- The piece carries the turning handgrip of a crank and ties it to the crank's eye.
- Datum: the eye's outer face. The eye has a plain 10 mm bore, 17 mm long.
- A loose spacer stands on that face: 10.4 mm bore, 15 mm outside, 12 mm long. It must be held tight.
- Next comes the grip, 81 mm long. Its bore is 12.1 mm for the first 77 mm, then opens into a recess 4 mm deep and at least 19 mm across.
- The grip must spin freely and must not come off.
- Load: up to 200 N sideways, anywhere along the grip.
- Damp dairy, wet hands. 1,500 a year.

The worst load is 200 N at the grip's outer end, 93 mm from the eye. On the 10 mm seat that gives 200 × 93 / 99 mm³ = 188 MPa, which suits drawn free-cutting steel 11SMnPb30. It is turned in one piece and blackened.

The seat is 10.03 mm, a press fit in the eye, and goes in 16 mm, so its end stays inside. The same diameter runs on through the spacer. A shoulder up to 11.8 mm then clamps the spacer against the eye.

The grip runs on that 11.8 mm length with 0.3 mm of play. The journal is 77.6 mm long for a 77 mm bore, so the grip has 0.6 mm of end play and can't be pinched. An 18 mm head, 4 mm thick, keeps the grip on and lies in its recess. Its edge is rounded because the palm touches it.

The part in FreeCAD (millimetres):

```python
"""Grip axle."""

import FreeCAD as App
import Part
from FreeCAD import Vector

TIGHT = 0.03  # press fits; the grip axle's seat is also knurled, and drawn plain
EYE_L = 17
COLLAR_L, GRIP_L = 12, 81

seat = Part.makeCylinder(5 + TIGHT / 2, EYE_L - 1 + COLLAR_L, Vector(0, 0, -EYE_L + 1))
bottom = min(seat.Edges, key=lambda e: e.CenterOfMass.z)
seat = seat.makeChamfer(0.6, [bottom])

grip = Part.makeCylinder(5.9, GRIP_L - 3.4, Vector(0, 0, COLLAR_L))

head = Part.makeCylinder(9, 3.4 + 0.6, Vector(0, 0, COLLAR_L + GRIP_L - 3.4))
top = max(head.Edges, key=lambda e: e.CenterOfMass.z)
head = head.makeFillet(1, [top])

result = seat.multiFuse([grip, head]).removeSplitter()
Part.show(result)
```
